An 11 t underwater machine hangs from four lifting eyes, and each eye needs reinforcing on both faces round its hole, which makes 32 pieces a year. The eye is a 30 mm steel plate with a 75 mm hole for a 70 mm shackle pin; measured from the hole's centre its rim is a 110 mm radius, the pad at its foot lies 125 mm below, and the shackle's jaw is 105 mm wide. At twice the machine's weight the worst eye takes 92 kN, and between lifts it sits in seawater and is handled by riggers.

The pin bears on a narrow edge. On the eye alone, 92 kN over 70 × 30 mm is 44 MPa. With 8 mm added on each side the width is 46 mm and the pressure 29 MPa, so the hole wears more slowly. The shackle also has less room to slide sideways, and 59 mm of its jaw is still free for fitting.

A flat ring does this. Its bore is the eye's 75 mm. The pin bears on all three plates only if their holes line up, so both rings are tacked on with a close-fitting 75 mm plug through them. Its outside is 160 mm, which leaves a 30 mm ledge to the eye's rim for a fillet weld all round, and 45 mm to the pad below.

It is cut from S355 plate, which welds to the eye without special care. The outer edge is chamfered by 0.5 mm on both faces, because riggers' hands meet it and paint leaves sharp edges first. Fingers also guide the pin into the bore, and a sharp cut edge there would cut them, so the bore's edge that faces out has the same 0.5 mm chamfer. Its other edge lies against the eye and stays sharp, so each ring is tacked on with its chamfered bore edge outward. On the two rings that takes 1 mm off the 46 mm width, and the pressure stays at 29 MPa.

The model, in CadQuery:

```python
"""Eye cheek."""

import cadquery as cq

EDGE_BREAK = 0.5  # the chamfer on cut edges that a hand meets
EYE_HOLE = 75
CHEEK_D = 160
CHEEK_T = 8

body = (
    cq.Workplane("XY")
    .circle(CHEEK_D / 2)
    .extrude(CHEEK_T)
    .edges("%CIRCLE")
    .chamfer(EDGE_BREAK)
    .faces(">Z")
    .workplane()
    .hole(EYE_HOLE)
)

# the bore's edge that faces out, where fingers guide the pin in
result = body.faces(">Z").edges(cq.selectors.RadiusNthSelector(0)).chamfer(EDGE_BREAK)
```
